We need the outer shell of a propeller's magnet rotor. With an inner liner it must shut the magnets off from the sea at 85 bar, and it joins the rotor to the blades. Measure aft from the blades' feet, which rest on its front face.

The hub centres it in a 58 mm bore over the first 9 mm. Six M3 screws come through the feet on radius 26.5, at 11° each side of 0°, 120° and 240°, and reach 4.5 mm in. Inside lies a steel ring, 55.5 mm outside and bonded in, with the magnets. They fill 8 to 46 mm. The 316 liner is 42.6 mm outside at the front, and has a 55.6 mm flange from 46 to 48 mm. It must be joined tight to your piece at both these places. A fairing of 57.1 mm bore slides over from behind.

It carries 400 N and 13 N m. Quantity: 150 a year.

Welding to a 316 liner in seawater settles the material: 316 as well, turned from bar.

The front is a solid flange, 8 mm thick, with a 42.6 mm bore that fits the liner without play for a laser seam. Its outside is 57.92 mm for the hub's pilot. The six M3 threads are blind: 5.3 mm of thread, with the drill's point ending inside the 8 mm, so no screw opens a way to the magnets.

Behind it the shell is 57 mm outside and 55.6 mm inside, a wall of only 0.7 mm. Alone it would see 8.5 × 28.5 / 0.7 = 346 MPa, beyond the yield of annealed 316. It holds because the bonded steel ring backs it. The rear edge ends flush with the liner's flange at 48 mm, for the second seam.

So thin a wall would chatter, so the bore is finished while the wall is still thick, and the outside is turned down after it, over a close-fitting plug that backs the wall.

The part in CadQuery (millimetres):

```python
"""Magnet can: z = 0 on the blades' feet, and aft is -z."""

import math
import cadquery as cq

GLUE_GAP = 0.1  # on diameter
COATED_FIT = 0.08  # comes off a spigot where it or its bore keeps its anodising
CONE_LENGTH = 31
FLANGE_LENGTH = 12
HUB_GAP = 1.5
JOURNAL_FRONT = -FLANGE_LENGTH - HUB_GAP
MAGNET_X = -113
MAGNET_LENGTH = 38
OUTER_MAGNET = (42.7, 50.7)
HUB_X = JOURNAL_FRONT - CONE_LENGTH
HUB_LENGTH = 31.5
BLADES = 3
FOOT_X = -67
HUB_SCREW_R = 26.5
HUB_SCREW_SPREAD = 11
HUB_SCREWS = [360 / BLADES * k + side * HUB_SCREW_SPREAD for k in range(BLADES) for side in (-1, 1)]
HUB_PILOT = 58
MAGNET_CAN_D, MAGNET_CAN_BORE, MAGNET_CAN_TAP_DEPTH = 57, 55.6, 5.3
LINER_FLANGE = 2
WELD_SUNK = 0.3
LINER_D = OUTER_MAGNET[0] - GLUE_GAP  # the liner sits in the can without play at both seams
MAGNETS_AFT = MAGNET_X - FOOT_X
PILOT_END = HUB_X - HUB_LENGTH - FOOT_X
MAGNET_CAN_END = MAGNETS_AFT - LINER_FLANGE
MAGNET_CAN_OUTSIDE = [
    (MAGNET_CAN_D / 2, MAGNET_CAN_END),
    (MAGNET_CAN_D / 2, PILOT_END),
    ((HUB_PILOT - COATED_FIT) / 2 - 0.2, PILOT_END),
    ((HUB_PILOT - COATED_FIT) / 2, PILOT_END + 0.2),
    ((HUB_PILOT - COATED_FIT) / 2, -0.4),
    ((HUB_PILOT - COATED_FIT) / 2 - 0.4, 0),
]
MAGNET_CAN_INSIDE = [
    (MAGNET_CAN_BORE / 2, MAGNET_CAN_END),
    (MAGNET_CAN_BORE / 2, MAGNETS_AFT + MAGNET_LENGTH),
    (LINER_D / 2 + 0.4, MAGNETS_AFT + MAGNET_LENGTH),
    (LINER_D / 2, MAGNETS_AFT + MAGNET_LENGTH + 0.4),
    (LINER_D / 2, -WELD_SUNK),
    (LINER_D / 2 + WELD_SUNK, 0),
]


def polar(radius, angle):
    return radius * math.cos(math.radians(angle)), radius * math.sin(math.radians(angle))


def tapped_hole(d, depth, pitch):
    """A blind hole from z = 0 down, with the drill's point; a tapped one is drilled three pitches past its thread."""
    core, floor = (d - pitch) / 2, -depth - 3 * pitch
    rows = [(0, 0), (d / 2, 0), (d / 2, -depth), (core, -depth), (core, floor), (0, floor - core * math.tan(math.radians(20)))]
    return cq.Workplane("XZ").polyline(rows).close().revolve(360, (0, 0, 0), (0, 1, 0))


can = (
    cq.Workplane("XZ")
    .polyline(MAGNET_CAN_OUTSIDE + MAGNET_CAN_INSIDE[::-1])
    .close()
    .revolve(360, (0, 0, 0), (0, 1, 0))
)

screw_hole = tapped_hole(3, MAGNET_CAN_TAP_DEPTH, 0.5).val()
screw_holes = (
    cq.Workplane("XY")
    .pushPoints([polar(HUB_SCREW_R, angle) for angle in HUB_SCREWS])
    .eachpoint(lambda loc: screw_hole.moved(loc))
)

result = can.cut(screw_holes)
```
